A robot's cable bundle must be held clear of its castings at two places. One bracket design should serve both.

Datum: midway between the two fixing threads, z upward, on a vertical face.

- Fixing: two M6 threads in the casting, 36 mm apart on a level line. The seat reaches 16 mm below them.
- Cable clamp: centred at z 115, with M6 screws at z 81 and z 149. Its foot is 30 by 84 mm.
- At one place the clamp sits on the outer face, at the other on the face toward the casting, where no nut can be held. At this second place the casting lies at least 80 mm behind the strip from z 73 up.
- The bundle pulls with up to 100 N in any direction, reversing with every move.
- Dusty hall. 2,000 a year.

A flat strip is enough, and flatness is what lets one part serve both places: the clamp can sit on either face. The two clamp holes are therefore tapped right through, which also does away with nuts.

I choose S235 plate of 6 mm, which gives the M6 screws six full turns. The strip is 60 mm wide and 180 mm long, from 15 mm below the fixing screws to 165 mm above, with 8 mm corners. The bundle crosses the long edges, with only the 3 mm of the clamp's foot between it and the plate. Left square, these edges could chafe the bundle, so the whole outline is rounded to 1 mm on both faces.

The worst pull is square to the plate. At the fixing holes, 46.8 mm of width is left: 100 × 115 / (46.8 × 6² / 6) = 41 MPa, low enough for a load that reverses. The clamp moves about 0.2 mm.

Outline and 6.6 mm fixing holes are laser-cut; the threads follow in a drill jig. Then the part is deburred, its outline is rounded on both faces, and it is powder-coated with the M6 threads plugged, as the coat would jam the screws.

The model, in CadQuery:

```python
"""Harness post."""

import cadquery as cq

CLEAR = {3: 3.4, 4: 4.5, 5: 5.5, 6: 6.6, 8: 9, 10: 11, 12: 13.5, 16: 17.5, 20: 22}
HEAVY = 6
POST_SCREWS, POST_CLAMP = [(-18, 0), (18, 0)], (0, 115)
CLAMP_EARS = [(0, -34), (0, 34)]


def make_harness_post():
    post = (
        cq.Workplane("YZ")
        .center(0, 75)
        .rect(60, 180)
        .extrude(-HEAVY)
        .edges("|X")
        .fillet(8)
        .faces("<X or >X")
        .edges()
        .fillet(1)  # rounded on both faces, as the bundle crosses the long edges
    )
    post = post.copyWorkplane(cq.Workplane("YZ")).pushPoints(POST_SCREWS).hole(CLEAR[6])

    # harness clamp
    ears = [(POST_CLAMP[0] + y, POST_CLAMP[1] + z) for y, z in CLAMP_EARS]
    return post.copyWorkplane(cq.Workplane("YZ")).pushPoints(ears).hole(6)


result = make_harness_post()
```
